- Holds a miniature air cylinder upright, so that its finger can drop in front of a feeder track and stop the pieces.
- It rests on the top edge of a plate 60 wide and 8 thick. Datum: the middle of that edge's front line.
- The plate has two M4 threads from above, 15 mm either side of the middle and 4 mm back.
- Another air cylinder, 54 mm wide, stands against the plate's front face and rises 7 mm above the top edge. The arm must stay behind the front line.
- The cylinder's axis is 45 mm back and 2 mm left. Its M12 threaded neck passes through and is clamped by a nut 18 mm across flats on each face.
- Force: 50 N up or down at the finger.
- Required: 30 a year.

This is a short cantilever. The 50 N acts 37 mm beyond the supporting plate, giving 1.9 N m. In 4 mm stainless 304, 48 mm wide at that line, the stress is about 14 MPa, so the finger's place hardly shifts.

The arm is flat and laser cut. It starts 48 mm wide over the two screws and narrows to 28 mm past the cylinder, which still leaves a full seat for the 18 mm nuts. A 12.5 mm hole at 45 mm back and 2 mm left takes the neck.

The back-to-front position of the screws puts their 4.5 mm holes close to the edge, with only 1.2 mm of metal outside them. I therefore have those two drilled after cutting.

The model, in OpenSCAD:

```openscad
// Count arm left.

$fn = 96;

GATE = [435, 386, 22];  // x, y, turn
HEAD_T = 8;
COUNT_ARM_T = 4;
COUNT_ARM_SCREW_X = [-15, 15];
COUNT_AHEAD = 11;  // the finger drops in line with the file, beyond the track's end, and so pinches nothing
FILE_INSET = 4;
FEEDER = [245, 620];
SPIRAL_R = 196;
SPIRAL_WIDEN = 24;
BOWL = [6, -46];  // half turns, bearing of the track's start
CLEAR_4 = 4.5;
eps = 0.01;

function turned(p, a) = [p.x * cos(a) - p.y * sin(a), p.x * sin(a) + p.y * cos(a)];

function wall_r(k) = SPIRAL_R + k * SPIRAL_WIDEN / 2;

// (x, y) of the finger from the middle of the plate's front line; it stands in line with the file of pieces on the track.
function count_gate_at() =
    let (
        halves = BOWL[0],
        start = BOWL[1],
        end = FEEDER + turned([wall_r(halves - 1) + SPIRAL_WIDEN / 4 - FILE_INSET, -COUNT_AHEAD], start - 180 * halves),
        p = turned(end - [GATE[0], GATE[1]], -GATE[2])
    )
    [round(p.x), round(p.y)];

module drill(d, depth, places) {
    for (p = places)
        translate([p.x, p.y, -eps])
            cylinder(d = d, h = depth + 2 * eps);
}

module outline(points, corner) {
    offset(r = corner)
        offset(delta = -corner)
            polygon(points);
}

finger = count_gate_at();
x = finger.x;
y = finger.y;

difference() {
    linear_extrude(COUNT_ARM_T)
        outline([[-24, 0.5], [24, 0.5], [24, 12], [x + 14, y + 14], [x - 14, y + 14], [-24, 12]], corner = 3);
    drill(CLEAR_4, COUNT_ARM_T, [for (dx = COUNT_ARM_SCREW_X) [dx, HEAD_T / 2]]);
    drill(12.5, COUNT_ARM_T, [[x, y]]);
}
```
